Design the closing shell for the frame of a small toy quadcopter. It covers the electronics, keeps the motors in and carries the toy's body. Datum: the floor under the rotors' middle, z up, y toward the rear.

- The lower shell ends at z 17.5: a tray x ±14.5, y -17.5 to 27.5, and four arms 4.2 mm wide, 7.2 mm at the tray, each a channel between 0.8 mm walls.
- Motor cups at radius 60 are 9.2 mm across, with tops at z 18.5. Each has two lugs across the arm, 1.5 mm wide, standing out 0.45 mm, with undersides at z 14.4.
- Motor faces are at z 20.5, cans 7 mm, nose bushes 2.5 mm. Propeller hubs start at z 22.9, and a prying fork goes under them.
- Screws of 1.7 mm come up to z 20.5 at (±11.9, 24.9) and (±11.9, -14.9), through 3.6 mm seats 1.9 mm deep.
- Plugs on the board reach z 19.5, the power switch's pins z 20.2. Lamp lenses of 1.8 mm at radius 39.2 must show.
- The aerial, a 0.6 mm wire at z 19.8, leaves through the front wall at x -8. A foam pad for the barometer, 6 mm square, is glued under the lid at (-6.3, 13.7).
- The body is glued on at z 21.9.
- It must survive 1 m falls. Yearly need: 100,000.

One moulding does three jobs: lid over the tray, strips over the arms, caps over the motors. That saves fitting four loose caps.

Each cap has a ceiling at z 20.6, 0.1 mm over the motor's face, and a 3.2 mm hole round its nose. Its top at z 21.4 leaves 1.5 mm for the fork. Two loops per cap snap under the lugs. A loop springs out 0.36 mm over 4.8 mm of length at 1 mm thickness, a strain of 1.5 x 1 x 0.36 / 4.8² = 2.3%. That, and the knocks, are why I take PA6.

The lid is 0.8 mm thick, with five windows to save weight. Spigots of 3.4 mm enter the lower shell's seats and take the screws, so they locate the shells as well. Hoods at the tray clear the leads where they rise to the plugs. The mould forms each loop's eye by shutting through it, without a slide.

The part in FreeCAD (millimetres):

```python
"""Upper frame."""

import math
import FreeCAD as App
import Part
from FreeCAD import Vector

ARM = 60  # from the middle to each rotor axis
ARM_ANGLES = (90, 0, 270, 180)
WALL = 1
THIN = 0.8
DRAFT = 1
PLAY = 0.1
INSIDE_ROUND = 0.25
FLOOR_Z = 13  # underside of tray and arms
SEAM_Z = 17.5  # where the two shells meet
LID_Z = 21.9  # top of the upper shell
TRAY_HALF, TRAY_FRONT, TRAY_REAR, TRAY_CORNER = 14.5, -17.5, 27.5, 2.5
ARM_ROOTS = (TRAY_REAR, TRAY_HALF, -TRAY_FRONT, TRAY_HALF)
ARM_W, ARM_BEVEL = 4.2, 28  # the cover's edges slope
HOOD_W, HOOD_L = 7.2, 7  # each arm widens and rises to the tray
GUSSET_L, GUSSET_Z = 4.5, 20  # the arm's cover climbs to the cap
CUP_D = 9.2
CUP_TOP = 18.5
LUG_W = 1.5
LOOP_W, LOOP_Z, LOOP_BAR = 4, 13.2, 1  # snap loops on the caps
CAP_HOLE, CAP_CEILING = 3.2, 20.6
LID_WINDOWS = [(-8.5, -1.5, -14, -2), (1.5, 8.5, -14, -2), (-11.5, -2.5, 1, 9), (2.5, 11.5, 1, 20), (-8.5, -1.5, 18.5, 24.5)]  # to save weight
LAMP_R = 39.2
TONGUE_R, TONGUE_L, TONGUE_H = 45.5, 4, 0.6  # under each cover, centres it on its arm
BOSS_D, SPIGOT_D, SPIGOT_L = 5.2, 3.4, 1.8
CASE_SCREWS = [(s * (TRAY_HALF - BOSS_D / 2), y) for y in (TRAY_REAR - BOSS_D / 2, TRAY_FRONT + BOSS_D / 2) for s in (1, -1)]
CASE_SCREW_L = 6
CASE_PILOT = 1.3
CASE_HEAD_Z = FLOOR_Z + 1.5
AERIAL_AT = (-6, -14.6)
MOTOR_D = 7
LENS_D = 1.8


def polar(radius, angle):
    """The point that lies so far along a direction."""
    return Vector(radius * math.cos(math.radians(angle)), radius * math.sin(math.radians(angle)), 0)


def spun(shape, angle):
    """A copy turned about z."""
    return shape.rotated(Vector(0, 0, 0), Vector(0, 0, 1), angle)


def outline(corners, z, inset=0):
    """A polygon with a radius at each corner, drawn at height z and moved inward.

    The corners run anticlockwise, and those with a radius are square.
    """
    points = [Vector(x, y, z) for x, y, r in corners]
    bends = []
    for i, point in enumerate(points):
        before = (point - points[i - 1]).normalize()
        after = (points(i + 1) if callable(points) else points[(i + 1) % len(points)]) - point
        after.normalize()
        inward = after - before
        corner = point + inward * (inset / before.cross(after).z)
        if corners[i][2]:
            r = corners[i][2] - inset
            middle = corner + inward * (r * (1 - math.sqrt(0.5)))
            bends.append((corner - before * r, middle, corner + after * r))
        else:
            bends.append((corner,))
    edges = []
    for i, bend in enumerate(bends):
        edges.append(Part.LineSegment(bends[i - 1][-1], bend[0]).toShape())
        if len(bend) == 3:
            edges.append(Part.Arc(*bend).toShape())
    return Part.Wire(edges)


def oblong(x0, x1, y0, y1, radius=0):
    return [(x0, y0, radius), (x1, y0, radius), (x1, y1, radius), (x0, y1, radius)]


def prism(plan, z0, z1, slope=DRAFT):
    """The plan at height z0, drawn up or down to z1 and narrowing by that draft."""
    inset = abs(z1 - z0) * math.tan(math.radians(slope))
    return Part.makeLoft([outline(plan, z0), outline(plan, z1, inset)], True, True)


def side_face(profile):
    """A face in the xz plane."""
    points = [Vector(x, 0, z) for x, z in profile]
    return Part.Face(Part.makePolygon(points + points[:1]))


def turned(profile):
    """A solid of revolution about z from (radius, height) points."""
    return side_face(profile).revolve(Vector(0, 0, 0), Vector(0, 0, 1), 360)


def wedge(profile, width):
    """A side profile, drawn out to that width about its plane."""
    return side_face(profile).translated(Vector(0, -width / 2, 0)).extrude(Vector(0, width, 0))


def at_rotors(solid):
    """A copy at each rotor, its +x pointing away from the middle."""
    return [spun(solid, a).translated(polar(ARM, a)) for a in ARM_ANGLES]


def tray_plan(inset=0):
    return oblong(inset - TRAY_HALF, TRAY_HALF - inset, TRAY_FRONT + inset, TRAY_REAR - inset, TRAY_CORNER - inset)


def corner_boss(x, y, reach):
    """Plan of a case screw's boss, which fills its corner of the tray."""
    (x0, x1), (y0, y1) = (sorted((c - math.copysign(reach, c), c + math.copysign(BOSS_D, c))) for c in (x, y))
    return oblong(x0, x1, y0, y1, 1.7)


def arm_plan(root, inset=0, end=ARM - 3.6):
    """An arm along +x that flares toward the tray's wall."""
    wide, slim = HOOD_W / 2 - inset, ARM_W / 2 - inset
    side = [(root - 2, wide), (root + 0.5, wide), (root + HOOD_L, slim), (end, slim)]
    return [(x, -y, 0) for x, y in side] + [(x, y, 0) for x, y in reversed(side)]


def arm_cover(root):
    """The strip that closes an arm: a hood at the tray, a gusset at the cap, and a tongue that enters the channel."""
    top, cap, half = SEAM_Z + WALL, ARM - CUP_D / 2, ARM_W / 2
    hood = prism(arm_plan(root), SEAM_Z, LID_Z).common(
        wedge([(root - 3, SEAM_Z), (root + HOOD_L + 2.3, SEAM_Z), (root, LID_Z), (root - 3, LID_Z)], 10))
    gusset = prism(oblong(cap - 2 * GUSSET_L, ARM - 1, 0.3 - half, half - 0.3), SEAM_Z, GUSSET_Z, 6).common(
        wedge([(cap - GUSSET_L, SEAM_Z), (ARM, SEAM_Z), (ARM, GUSSET_Z), (cap, GUSSET_Z), (cap - GUSSET_L, top)], 10))
    cover = prism(oblong(root + HOOD_L - 1, ARM - 2, -half, half), SEAM_Z, top, ARM_BEVEL)
    tongue = prism(oblong(TONGUE_R - TONGUE_L / 2, TONGUE_R + TONGUE_L / 2, THIN + PLAY - half, half - THIN - PLAY), SEAM_Z, SEAM_Z - TONGUE_H, 25)
    return cover.multiFuse([hood, gusset, tongue]).removeSplitter()


def hood_room(root):
    return prism(arm_plan(root, THIN), SEAM_Z, LID_Z).common(
        wedge([(root - 3, SEAM_Z), (root + HOOD_L + 0.3, SEAM_Z), (root - 0.3, LID_Z - THIN), (root - 3, LID_Z - THIN)], 10))


def loop_back():
    """The inner face of a snap loop, from its root down to its lead-in, as (y, z)."""
    r = CUP_D / 2
    return [(r + 0.04, CUP_TOP), (r + 0.09, LOOP_Z + 0.3), (r + 0.3, LOOP_Z)]


def snap_loop():
    """The loop on a cap's +y side, whose bar catches under the cup's lug."""
    r, top = CUP_D / 2, CAP_CEILING + THIN
    side = [*loop_back(), (r + 1.15, LOOP_Z), (r + 1.02, CUP_TOP + 0.9), (r - 0.7, top - 1), (r - 0.7, CUP_TOP)]
    loop = spun(wedge(side, LOOP_W), 90)
    loop = loop.common(wedge([(-LOOP_W / 2, LOOP_Z), (LOOP_W / 2, LOOP_Z), (LOOP_W / 2 - 0.1, top), (0.1 - LOOP_W / 2, top)], 20))
    return loop.cut(prism(oblong(-LUG_W / 2 - 0.2, LUG_W / 2 + 0.2, r - 0.9, r + 2), top, LOOP_Z + LOOP_BAR, 0.6))


def motor_cap():
    r, top = CUP_D / 2, CAP_CEILING + THIN
    cap = Part.makeCone(r, r - 0.08, top - CUP_TOP, Vector(0, 0, CUP_TOP))
    cap = cap.makeFillet(1, [e for e in cap.Edges if e.CenterOfMass.z > top - 0.01])
    loop = snap_loop()
    return cap.multiFuse([loop, spun(loop, 180)]).removeSplitter()


def cap_room():
    """Room for the cup's rim and the motor's nose end."""
    r, c, top = MOTOR_D / 2 + PLAY, CUP_D / 2 + 0.02, CAP_CEILING + THIN
    return turned([(0, LOOP_Z), (c, LOOP_Z), (c, CUP_TOP), (r + 0.3, CUP_TOP), (r, CUP_TOP + 0.3), (r, CAP_CEILING), (CAP_HOLE / 2, CAP_CEILING), (CAP_HOLE / 2, top), (0, top)])


def upper_room():
    """The inside of the upper shell, round its screw bosses."""
    ceiling = LID_Z - THIN
    room = prism(tray_plan(THIN), SEAM_Z, ceiling)
    room = room.makeFillet(INSIDE_ROUND, [e for e in room.Edges if e.CenterOfMass.z > ceiling - 0.01])
    room = room.cut([prism(corner_boss(x, y, SPIGOT_D / 2 + PLAY), ceiling, SEAM_Z) for x, y in CASE_SCREWS])
    parts = [spun(hood_room(root), angle) for angle, root in zip(ARM_ANGLES, ARM_ROOTS)]
    parts += at_rotors(cap_room())
    parts.append(prism(oblong(AERIAL_AT[0] - 3, AERIAL_AT[0] - 0.5, TRAY_FRONT - 0.5, TRAY_FRONT + 2), SEAM_Z, ceiling - 0.4))  # the aerial's way out
    r, top = LENS_D / 2 + PLAY, SEAM_Z + WALL
    lens = turned([(0, SEAM_Z), (r + 0.4, SEAM_Z), (r, SEAM_Z + 0.4), (r, top), (0, top)])
    parts += [lens.translated(polar(LAMP_R, a)) for a in ARM_ANGLES]  # for the lenses
    a, low, deep = CASE_PILOT / 2, SEAM_Z - SPIGOT_L, CASE_HEAD_Z + CASE_SCREW_L + 0.6
    pilot = turned([(0, low), (a + 0.2, low), (a + 0.025, low + 0.3), (a - 0.025, deep), (0, deep)])
    parts += [pilot.translated(Vector(x, y, 0)) for x, y in CASE_SCREWS]
    return room.multiFuse(parts).removeSplitter()


def make_upper_frame():
    parts = [spun(arm_cover(root), angle) for angle, root in zip(ARM_ANGLES, ARM_ROOTS)]
    parts += at_rotors(motor_cap())
    r, low = SPIGOT_D / 2, SEAM_Z - SPIGOT_L
    spigot = turned([(0, low), (r - 0.3, low), (r, low + 0.4), (r, SEAM_Z), (0, SEAM_Z)])
    parts += [spigot.translated(Vector(x, y, 0)) for x, y in CASE_SCREWS]
    frame = prism(tray_plan(), SEAM_Z, LID_Z).multiFuse(parts).removeSplitter()
    frame = frame.cut(upper_room())
    frame = frame.cut([prism(oblong(*window, 2), LID_Z, LID_Z - THIN) for window in LID_WINDOWS])
    return frame.removeSplitter()


result = make_upper_frame()
Part.show(result)
```
